The inlet half of a vacuum cleaner's fan housing. Datum: fan axis at the housing's front plane; x to the robot's left, y up, z forward; mm.
- Impeller: 46 across, from z −15.5 to −3, with an eye 28.6 across at its front. Seen from the front it turns anticlockwise, from +x over the top to −x.
- A flat rear half closes the housing at z −17, with screw holes at (24, 25), (24, −20) and (−21, −20).
- A foam ring, 47 outside and 36 inside, is stuck on the front plane and seals against the dust bin.
- The air must leave toward −x.
- With the bin out, the inlet is open to a child's fingers, and they can also reach back past the housing's −x side.
- Room: 28 below the axis, 34 above, 40 to each side.
- Load: 1 kPa, about 3 N over the front, and a light squeeze from the foam. 16,500 rpm.
- 60,000 a year.

The load is small, so the shape is set by the air, and ABS with 2 mm walls carries it.

The chamber is a circle of 28.2 mm radius, set 3 mm off the fan's axis. Its gap to the impeller grows from 2.2 to 8.2 mm, so it widens as it collects air. It runs out into a straight side with an outlet 26 mm high and 15 mm deep, facing −x. A true spiral would gain little at this size. With its wall the chamber ends 27.6 mm below the axis, just inside the room.

The inlet narrows from 30 to 27.7 mm through the front wall, slightly smaller than the impeller's eye, so air does not strike the eye's edge. Four bars across it leave gaps of about 5 mm, too narrow for a finger. They lie flush with the front, which stays flat for the foam ring.

The outlet needs bars too. With the bin out, a finger could otherwise reach round the −x side and into this 26 by 15 mm opening, and the impeller turns about 14 mm inside it. Three evenly spaced bars stand across it, 2 mm thick and reaching 6 mm inward from just inside the outer face, running from the front wall back to the rear half. They leave gaps of about 5 mm, take just under a quarter of the outlet's area and draw with the core. Only the front wall holds them, hence their thickness: 5 N at the free end bends one by about 0.7 mm, so a finger cannot spread them.

Three 6.4 mm bosses with pilot holes take screws from the rear. The outer walls draft toward the open rear, so the mould needs no slide.

CAD program (build123d, mm):

```python
"""Fan case front."""

import math
from functools import partial
from build123d import *

DRAFT = 1.0
FINE = 0.6
BOSS = 6.4
PILOT = 2.3
CASE_WALL = 2
SCROLL_AT, SCROLL_R, SCROLL_DEPTH = (1.5, 2.6), 28.2, 17  # off the fan's axis, so that it widens toward the discharge
FAN_EARS = [(24, 25), (24, -20), (-21, -20)]
ADD = Mode.ADD
CUT = Mode.SUBTRACT
ASIDE = Mode.PRIVATE


def way(angle):
    return Vector(math.cos(math.radians(angle)), math.sin(math.radians(angle)))


def heading(v):
    return math.degrees(math.atan2(v.Y, v.X))


def slope(angle):
    return math.tan(math.radians(angle))


def arc(centre, r, a0, a1):
    return Edge.make_three_point_arc(*(centre + way(a) * r for a in (a0, (a0 + a1) / 2, a1)))


def hull_sketch(circles, grow=0):
    if len(circles) == 1:
        x, y, r = circles[0]
        return Face(Wire.make_circle(r + grow, Plane((x, y, 0))))
    outer = [max(circles, key=lambda c: c[0] * math.cos(t) + c[1] * math.sin(t) + c[2]) for t in (math.radians(k + 0.3) for k in range(360))]
    ring = [(Vector(*c[:2]), c[2] + grow) for k, c in enumerate(outer) if c != outer[k - 1]]
    pairs = list(zip(ring, ring[1:] + ring[:1]))
    normals = [heading(q - p) - math.degrees(math.acos((r - s) / (q - p).length)) for (p, r), (q, s) in pairs]
    edges = []
    for k, ((p, r), (q, s)) in enumerate(pairs):
        edges += [arc(p, r, normals[k - 1], normals[k - 1] + (normals[k] - normals[k - 1]) % 360), Edge.make_line(p + way(normals[k]) * r, q + way(normals[k]) * s)]
    return Face(Wire(edges))


def hull(*circles):
    """A band drawn taut round circles (x, y, r)."""
    return partial(hull_sketch, circles)


def disc(at, d):
    return hull((*at, d / 2))


def discs(places, d):
    return [disc(at, d) for at in places]


def rect(x0, x1, y0, y1, r=0.6):
    (x0, x1), (y0, y1) = sorted((x0, x1)), sorted((y0, y1))
    return hull(*((x, y, r) for x in (x0 + r, x1 - r) for y in (y0 + r, y1 - r)))


def grown(outline, by):
    return [grown(o, by) for o in outline] if isinstance(outline, list) else lambda grow=0: outline(grow + by)


def pad(outlines, z0, z1, draft=FINE, mode=ADD, on=Plane.XY):
    """Extrudes outlines from z0 to z1, narrowing by the draft."""
    solids = []
    for outline in outlines if isinstance(outlines, list) else [outlines]:
        foot, head = on.offset(z0) * outline(0), on.offset(z1) * outline(-abs(z1 - z0) * slope(draft))
        solids.append(Solid.make_loft([foot.outer_wire(), head.outer_wire()], ruled=True) if draft else Solid.extrude(foot, on.z_dir * (z1 - z0)))
    if mode != ASIDE:
        add(solids, mode=mode)
    return solids


def pocket(outlines, z0, z1, draft=FINE, on=Plane.XY):
    return pad(outlines, z0, z1, draft, CUT, on)


SCROLL_TOP = SCROLL_AT[1] + SCROLL_R
SCROLL = hull((*SCROLL_AT, SCROLL_R), (-34, SCROLL_TOP - 1, 1), (-34, 3, 1))


def discharge():
    return pad(rect(-38, -33, 4, SCROLL_TOP - 1), -SCROLL_DEPTH, -CASE_WALL, DRAFT, ASIDE)


with BuildPart() as case:
    pad([grown(SCROLL, CASE_WALL), *discs(FAN_EARS, BOSS)], 0, -SCROLL_DEPTH)
    pocket(SCROLL, -CASE_WALL, -SCROLL_DEPTH, -FINE)
    add(discharge(), mode=CUT)
    pocket(discs(FAN_EARS, PILOT + 0.1), -SCROLL_DEPTH, -CASE_WALL)
    pocket(disc((0, 0), 30), 0, -CASE_WALL, 30)
    pad([rect(-16, 16, y - 0.6, y + 0.6, 0.3) for y in (-9, -3, 3, 9)], 0, -CASE_WALL, 0)  # louvres
    pad([rect(-36.8, -30.8, y - 1, y + 1, 0.3) for y in (10, 16.9, 23.8)], -CASE_WALL, -SCROLL_DEPTH)  # bars that keep fingers out of the outlet

result = case.part
```
